- One of four upright ribs that keep a stack of bowls centred, from loading until the lowest bowl is let go.
- Bowls: rim Ø200 mm, lowered in by hand from above.
- Heights are from the foot of the clear acrylic tube that holds the stack: bore Ø232 mm, from 0 to 425 mm. The rib is fixed to this bore.
- Below 0 the passage narrows to Ø226 mm, with a ledge at 0, and ends at -78 mm.
- Four scrolls release the bowls at -53 mm. They stand at 45° between the ribs and reach in to a radius of 94 mm.
- The rib must not hide the stack.
- Load: a bowl leaning or knocking sideways.
- Damp air, mild detergent.
- 400 a year.

Clear acrylic keeps the stack in view and cements to the acrylic tube. The rib is a flat profile, so it is laser cut from 8 mm sheet; that thickness gives a cement face wide enough to hold it upright. Laser cutting leaves the edge under stress, and cement would craze it, so the rib is annealed at 80 °C for 3 hours and cooled slowly before it is cemented.

- The inner edge lies at a radius of 102 mm. A bowl has 2 mm of play on each side, so it slides freely but stays centred on the scrolls.
- The outer edge lies at 115.9 mm in the tube and steps in to 112.7 mm for the narrower passage. The step sits 0.3 mm above the ledge, so the rib doesn't hold the tube off its seat.
- The foot reaches to -76 mm, 23 mm below the release, and guides the bowl as it starts to fall.
- Over the top 40 mm the inner edge slopes outward by 10 mm, which leads bowls in.

The model, in build123d:

```python
"""Bowl guide. One of four clear ribs, which centre the stack from the tube's mouth down past the scrolls.
The z axis is the tube's axis, and the tube's foot lies at z = 289."""

from types import SimpleNamespace as Sizes
from build123d import *

DISPENSER = Sizes(x=475, y=368, left=-307, right=165, half=160, foot_x=-145, foot_y=113, step_x=-210, corner=45, foot_corner=30,
                  floor=211, floor_t=5, top=281, plate=3, sole=8, throat=226, ring_d=290, ring=15, tube_d=240, tube=425,
                  scroll_r=135, scroll_d=82, scroll=44, lead=12, motor_x=-228.5, pulley_d=42, belt=10, bolts_y=(260, 430),
                  idler=(-139, 43), idler_d=32, throw=3, guide_d=204, nozzle=(5, 138), hose=(-190, 84))
ALONG_Y = Plane(origin=(0, 0, 0), x_dir=(1, 0, 0), z_dir=(0, -1, 0))  # sketches in x and z; depth runs toward -y


def outline(points):
    """A face through points (u, v). A third value rounds that corner, or chamfers it if it is negative."""
    with BuildSketch() as sketch:
        Polygon(*[p[:2] for p in points], align=None)
        for u, v, *edge in points:
            if edge and edge[0]:
                corner = sketch.vertices().sort_by_distance((u, v, 0))[0]
                fillet(corner, edge[0]) if edge[0] > 0 else chamfer(corner, -edge[0])
    return sketch.sketch


def prism(points, w0, w1, plane=Plane.XY, mode=Mode.ADD):
    """Extrudes an outline from w0 to w1 along the plane's normal."""
    extrude(plane.offset(w0) * outline(points), w1 - w0, dir=plane.z_dir, mode=mode)


d = DISPENSER
inner, throat, wall, seat = d.guide_d / 2, d.throat / 2 - 0.3, d.tube_d / 2 - 4.1, d.top + d.plate + 5
with BuildPart() as rib:
    prism([(inner, d.floor + 2, 2), (throat, d.floor + 2), (throat, seat + 0.3), (wall, seat + 0.3), (wall, seat + d.tube), (wall - 4, seat + d.tube), (inner, seat + d.tube - 40)], -4, 4, ALONG_Y)

result = rib.part
```
